This piece carries the ceramic ferrule of an optical plug, lets it float on a spring and keeps it from turning; 400,000 are needed a year. Measured from the plug's front face, the ferrule (2.499 mm diameter, 0.7 mm wide entry cone) ends at 8.4 mm, and the frame offers a stop wall at 5.8 mm with a 2.9 mm hole, then a 4.2 mm chamber with two round keys, 0.8 mm in diameter, 2.1 mm above and below the axis. The piece must retreat 1.0 mm until it meets a metal cup at 10.4 mm (bore 3.8 mm), against a spring of 3.6 mm outside and 2.6 mm inside diameter that bears on it at 9.4 mm with 7.7 to 11.4 N. A 0.9 mm buffered fibre is bonded in from behind through a guide tube of 1.6 mm bore and 1.8 mm outside diameter, which passes a 2.4 mm bore from 15.4 mm on.

The ferrule must sit true to the flange that guides it, so I turn the piece from brass and cut seat and flange in one chucking; nickel plating follows. The seat is 2.48 mm in diameter and 2.6 mm deep, a press of 0.019 mm.

The flange is 4.0 mm in diameter, 0.1 mm clear of the chamber all round, and 3.6 mm long, which puts its rear face at the spring and leaves the 1.0 mm of travel. Two 1 mm round notches run along it, as round as the cutter, with 0.1 mm around each key.

A 2.4 mm stem centres the spring. The 1.75 mm tail stretches the guide tube by 0.15 mm. From the tail's end, a funnel leads into a 1 mm bore, and the buffer is bonded over 5.8 mm. A short cone then leads the glass to a 0.6 mm throat. That is narrower than the ferrule's entry, so the fibre meets no ledge.

The model, in CadQuery:

```python
"""SC holder.

X runs along its axis toward the cord, from the holder's own front face, which lies 5.8 mm behind the plug's.
"""

import cadquery as cq

MATED = 0.5  # how far its mate pushes a ferrule back
BUFFER_BORE = 1
SC_POTTED = 5.8
THROAT_D, POINT_L = 0.6, 0.12  # ahead of it, a cone leads the glass into a throat that is narrower than the ferrule's entry
SC_GUIDE = {"outside": 1.8, "bore": 1.6, "length": 13.5}  # reaches the end of the crimp post
TAIL_L, TAIL_FIT, TAIL_LEAD, TAIL_LAND = 3, 0.15, 0.3, 0.05  # a guide tube is stretched over its tail
SC_FERRULE_L = 10.5
RIDGE_END = 5.4
SC_TIP_AT = RIDGE_END - 7 - MATED
HOLDER_AT, FLANGE_D, FLANGE_L, NOTCH_D, NOTCH_OFFSET = 5.8, 4, 3.6, 1, 2.1
STEM_D, HOLDER_L, SC_TAIL_D = 2.4, 9, SC_GUIDE["bore"] + TAIL_FIT
HOLDER_BORE, HOLDER_SEAT = 2.48, SC_TIP_AT + SC_FERRULE_L - HOLDER_AT


def revolved(*corners):
    """A round feature from the (x, diameter) corners of its half section."""
    return (
        cq.Workplane("XY")
        .polyline([(x, d / 2) for x, d in corners])
        .close()
        .revolve(360, (0, 0, 0), (1, 0, 0))
    )


def funnel(tail_d):
    """The mouth of a tail's bore: nearly as wide as the guide tube, so that the glass meets no ledge."""
    return tail_d - TAIL_FIT - 2 * TAIL_LAND


def tail(stem_d, tail_d, end):
    """The corners from a holder's stem to its end, which leads the guide tube on."""
    return (end - TAIL_L, stem_d), (end - TAIL_L, tail_d), (end - TAIL_LEAD, tail_d), (end, tail_d - TAIL_FIT)


def buffer_way(tail_d, end, potted):
    """The corners of a holder's bore from its end forward: funnel, the length in which the buffer is potted, and the cone to the throat."""
    mouth = funnel(tail_d)
    return (end, mouth), (end - (mouth - BUFFER_BORE) / 2, BUFFER_BORE), (end - potted, BUFFER_BORE), (end - potted - POINT_L, THROAT_D)


part = revolved((0, FLANGE_D), (FLANGE_L, FLANGE_D), (FLANGE_L, STEM_D), *tail(STEM_D, SC_TAIL_D, HOLDER_L),
                *buffer_way(SC_TAIL_D, HOLDER_L, SC_POTTED), (HOLDER_SEAT, THROAT_D), (HOLDER_SEAT, HOLDER_BORE), (0, HOLDER_BORE))

# round notches for the frame's keys
notches = (
    cq.Workplane("YZ")
    .pushPoints([(0, NOTCH_OFFSET), (0, -NOTCH_OFFSET)])
    .circle(NOTCH_D / 2)
    .extrude(FLANGE_L)
)

result = part.cut(notches)
```
